- Front end of a 400 W servo motor: carries it on the machine and holds the front bearing. Distances run back from the mounting face; places and angles are as seen from behind, with x to the right and y up.
- Machine: pilot 50 h7, 3 mm high; four M5 screws on a 70 mm circle, at the corners of a 60 mm square, tightened from behind.
- Bearing: 35 mm outside, from 2 to 13 mm. Its outer ring is 28.6 mm inside.
- A plate presses on that ring from behind. Three M2 screws, tightened to 0.12 N m, reach it from the front, 20.7 mm from the axis, at 90, 210 and 330 degrees. Its three tongues, 3 mm wide and at the same angles, reach out to 26.6 mm and must not turn.
- A cap, 46.8 mm across, seats at 0.8 mm inside the pilot.
- Frame: 54 mm bore, end face at 11.5 mm, 60 mm square with 10.5 mm corner channels. Four M3 screws arrive at (26, 15.5) and each 90 degrees on, with tips at 4.8 mm.
- Loads: 345 N across the bearing, 113 N forward.
- 20,000 a year, sealed against hose water except where the shaft comes out.

This part needs bosses, pockets and a few accurate seats, and 20,000 a year pays for a die. I cast it in A380 with 0.4 mm of stock on the seats and turn it from both sides.

The plate is 6 mm thick under the M5 heads. Behind it the neck takes the frame's outline, so the corner channels run on and a hex key gets in.

A lip, 30 mm inside and 1.2 mm thick, stops the bearing and touches only its outer ring. The M2 screws press the ring on it with about 3 × 0.12/(0.2 × 0.002) = 900 N. With the 113 N that makes 1013 N, which shears it at 1013/(π × 35 × 1.2) = 7.7 MPa. Even if the ring bore only on the lip's inner edge, 2.5 mm in, it would bend it at 1013 × 2.5/(π × 35 × 1.2²/6) = 96 MPa, and A380 yields at about 160 MPa. The boss ends at 12.7 mm, 0.3 mm short of the bearing, so the plate clamps the ring and not the casting.

A spigot 2.5 mm long centres the frame. Three notches in it hold the plate's tongues, so its threads wait under the screw holes. Pockets round the boss, with a rib at each M2 screw, and cored holes in the four unused lobes keep the casting from having thick lumps. The M3 threads are 7.5 mm deep.

The model, in build123d:

```python
"""Flange."""

import math
from functools import cache
from build123d import *

SIDE = 60
CHANNEL, CHANNEL_R, LOBE_R = 10.5, 5.5, 3  # corner channels for the mounting screws
PLATE_T, EAR_R = 6, 5.5
BOLT_CIRCLE, BOLT_HOLE = 70, 5.5  # for M5
PILOT_D, PILOT_H, RECESS_D, RECESS_FLOOR = 50, 3, 47.4, 0.8  # pilot 50 h7 of the 60 mm servo flange
FRAME_AT = 11.5
STOCK, DRAFT_OUT, DRAFT_IN, DRAFT_RIM, CAST_R = 0.4, 1.5, 3, 1, 0.8  # die castings
LEAD_IN = 0.3
LOBE_SCREW = (26, 15.5)  # the M3 tie screws take every other lobe; COVER_HOLES are the lobes between, which are only cored
TIE_HOLES = [tuple(Vector(LOBE_SCREW).rotate(Axis.Z, a))[:2] for a in range(0, 360, 90)]
COVER_HOLES = [(-x, y) for x, y in TIE_HOLES]
TIE_THREAD = 7.5
TAP_DRILL = {2: 1.6, 2.5: 2.05, 3: 2.5}
CLEAR_HOLE = {2: 2.4, 2.5: 2.7, 3: 3.4}
FRONT_BEARING, FRONT_BEARING_AT = (15, 35, 11, 21.4, 6), 2  # 6202, locating
FRONT_BEARING_END = FRONT_BEARING_AT + FRONT_BEARING[2]
LIP_D, FRONT_BOSS_R, FRONT_POCKET_AT, FRONT_RIB = 30, 20.3, 4, 6
FRONT_BOSS_END = FRONT_BEARING_END - 0.3  # the hold-down plate bears on the outer ring
SPIGOT_L, SPIGOT_BORE, SPIGOT_PLAY = 2.5, 50.6, 0.03
LOBE_CORE_D = 4.4
CAP_SCREW_R, CAP_SCREW_ANGLES = 20.7, (90, 210, 330)
TONGUE_W, TONGUE_R, TONGUE_PLAY = 3, 26.6, 0.1  # the plate's three tongues lie in notches of the flange's spigot
STATOR_D = 55
STACK_AT = 22.5
FRAME_BORE = STATOR_D - 1  # the bore that the spigot fits


def polar(r, angle):
    return r * math.cos(math.radians(angle)), r * math.sin(math.radians(angle))


def tan(angle):
    return math.tan(math.radians(angle))


CAP_HOLES = [polar(CAP_SCREW_R, a) for a in CAP_SCREW_ANGLES]
BOLT_HOLES = [polar(BOLT_CIRCLE / 2, a) for a in range(45, 360, 90)]


def half_section(points):
    """A sketch of (radius, z) corners, to revolve about z."""
    with BuildSketch(Plane.XZ) as section:
        Polygon(*points, align=None)
    return section.sketch


def body_outline(z=0, inset=0, lobe_r=LOBE_R):
    """The square with its four corner channels."""
    half = SIDE / 2 - inset
    with BuildSketch(Plane.XY.offset(z)) as outline:
        Rectangle(2 * half, 2 * half)
        with GridLocations(2 * half, 2 * half, 2, 2):
            Rectangle(2 * CHANNEL, 2 * CHANNEL, mode=Mode.SUBTRACT)
        roots = [v for v in outline.vertices() if max(abs(v.X), abs(v.Y)) < half - 1]
        fillet(roots, CHANNEL_R + inset)
        fillet([v for v in outline.vertices() if max(abs(v.X), abs(v.Y)) > half - 0.01], lobe_r)
    return outline.sketch


def drafted(sketch, length, angle, end_r=0):
    """The sketch drawn out along z, up or down, narrowing by the draft angle; end_r rounds the far end."""
    prisms = []
    for face in sketch.faces():
        pull = Plane(face.center(), z_dir=(0, 0, math.copysign(1, length)))
        with BuildPart() as prism:
            extrude(face, amount=abs(length), dir=pull.z_dir)
            draft([f for f in prism.faces() if abs(f.normal_at().Z) < 0.1], pull, angle)
            if end_r:
                fillet(prism.faces().sort_by(Axis(pull.origin, pull.z_dir))[-1].edges(), end_r)
        prisms.append(prism.part)
    return prisms


def disc(d, z, places=((0, 0),)):
    with BuildSketch(Plane.XY.offset(z)) as circles:
        with Locations(*places):
            Circle(d / 2)
    return circles.sketch


def tapped_hole(d, thread):
    """A blind tapped hole from z = 0 down: the thread, the drilled run-out and the drill's point."""
    r, drilled = TAP_DRILL[d] / 2, thread + 1
    return half_section([(0, 0), (d / 2, 0), (d / 2, -thread), (r, -thread), (r, -drilled), (0, -drilled - r * tan(20))])


def tapped(d, thread):
    with BuildPart() as hole:
        revolve(tapped_hole(d, thread), Axis.Z)
    return hole.part


@cache
def flange_casting():
    spigot_end, boss_end = FRAME_AT + SPIGOT_L + STOCK, FRONT_BOSS_END + STOCK
    pocket_r, bore_r = SPIGOT_BORE / 2 - STOCK, FRONT_BEARING[1] / 2 - STOCK
    with BuildPart() as casting:
        with BuildSketch(Plane.XY.offset(-STOCK), mode=Mode.PRIVATE) as plate:
            RectangleRounded(SIDE, SIDE, EAR_R)
        Box(2 * SIDE, 2 * SIDE, 2 * PLATE_T)
        add(drafted(body_outline(-STOCK), FRAME_AT + 2 * STOCK, DRAFT_RIM))
        fillet([e for e in casting.edges().filter_by_position(Axis.Z, PLATE_T - 0.01, PLATE_T + 0.01) if e.length < SIDE], CAST_R)  # the neck's root
        add(drafted(plate.sketch, FRAME_AT + 2 * STOCK, DRAFT_RIM), mode=Mode.INTERSECT)
        add(drafted(disc(PILOT_D + 3 * STOCK, -STOCK), -PILOT_H, DRAFT_IN))
        add(drafted(disc(FRAME_BORE + 3 * STOCK, FRAME_AT + STOCK), SPIGOT_L, DRAFT_IN))
        add(drafted(disc(RECESS_D - 2 * STOCK, -PILOT_H - STOCK), PILOT_H + RECESS_FLOOR, DRAFT_IN, CAST_R), mode=Mode.SUBTRACT)
        revolve(half_section([
            (0, 0), (LIP_D / 2 - STOCK - 0.2, 0), (LIP_D / 2 - STOCK, FRONT_BEARING_AT + STOCK), (bore_r - 0.45, FRONT_BEARING_AT + STOCK),
            (bore_r + 0.1, boss_end), (pocket_r, boss_end), (pocket_r + 0.1, spigot_end), (0, spigot_end)]), Axis.Z, mode=Mode.SUBTRACT)
        with BuildSketch(Plane.XY.offset(boss_end), mode=Mode.PRIVATE) as pockets:
            Circle(pocket_r - 0.05)
            Circle(FRONT_BOSS_R, mode=Mode.SUBTRACT)
            with PolarLocations(CAP_SCREW_R, 3, CAP_SCREW_ANGLES[0]):
                Rectangle(SIDE / 4, FRONT_RIB, mode=Mode.SUBTRACT)
            fillet(pockets.vertices(), 1.5)
        add(drafted(pockets.sketch, FRONT_POCKET_AT - boss_end, DRAFT_IN, CAST_R), mode=Mode.SUBTRACT)
        with BuildSketch(Plane.XY.offset(FRONT_BOSS_END - LEAD_IN), mode=Mode.PRIVATE) as notches:  # for the hold-down plate's tongues
            with PolarLocations(TONGUE_R, 3, CAP_SCREW_ANGLES[0]):
                Rectangle(2 * SPIGOT_L, TONGUE_W + TONGUE_PLAY)
        add(drafted(notches.sketch, SPIGOT_L, -DRAFT_IN), mode=Mode.SUBTRACT)
        add(drafted(disc(LOBE_CORE_D, FRAME_AT + STOCK, COVER_HOLES), FRONT_POCKET_AT - FRAME_AT - STOCK, DRAFT_IN, CAST_R), mode=Mode.SUBTRACT)
        add(drafted(disc(TAP_DRILL[3], FRAME_AT + STOCK, TIE_HOLES), -TIE_THREAD - 1, DRAFT_OUT, CAST_R), mode=Mode.SUBTRACT)
    return casting.part


FLANGE_FRONT = [(BOLT_CIRCLE / 2 + EAR_R + 1, 0), (PILOT_D / 2, 0), (PILOT_D / 2, LEAD_IN - PILOT_H), (PILOT_D / 2 - LEAD_IN, -PILOT_H),
                (RECESS_D / 2, -PILOT_H), (RECESS_D / 2, RECESS_FLOOR), (LIP_D / 2, RECESS_FLOOR)]
FLANGE_BORE = [(SPIGOT_BORE / 2, FRAME_AT + SPIGOT_L), (SPIGOT_BORE / 2, FRONT_BOSS_END), (FRONT_BEARING[1] / 2 + LEAD_IN, FRONT_BOSS_END),
               (FRONT_BEARING[1] / 2, FRONT_BOSS_END - LEAD_IN), (FRONT_BEARING[1] / 2, FRONT_BEARING_AT), (LIP_D / 2, FRONT_BEARING_AT)]


def spigot_profile(bore, seat, way):
    """A spigot for that bore of the frame, from its end out over the seating face."""
    r, end = (bore - SPIGOT_PLAY) / 2, seat + way * SPIGOT_L
    return [(r - LEAD_IN, end), (r, end - way * LEAD_IN), (r, seat), (BOLT_CIRCLE / 2 + 1, seat)]


FLANGE_SPIGOT = spigot_profile(FRAME_BORE, FRAME_AT, 1)

with BuildPart() as flange:
    add(flange_casting())
    revolve(half_section([*FLANGE_FRONT, *FLANGE_BORE[::-1], *FLANGE_SPIGOT, (FLANGE_SPIGOT[-1][0], STACK_AT), (0, STACK_AT), (0, -PLATE_T),
                          (FLANGE_FRONT[0][0], -PLATE_T)]), Axis.Z, mode=Mode.SUBTRACT)
    extrude(disc(BOLT_HOLE, 0, BOLT_HOLES), amount=PLATE_T, mode=Mode.SUBTRACT)
    extrude(disc(CLEAR_HOLE[2], 0, CAP_HOLES), amount=FRONT_BEARING_END, mode=Mode.SUBTRACT)
    hole = tapped(3, TIE_THREAD)
    with Locations(*[(x, y, FRAME_AT) for x, y in TIE_HOLES]):
        add(hole, mode=Mode.SUBTRACT)

result = flange.part
```
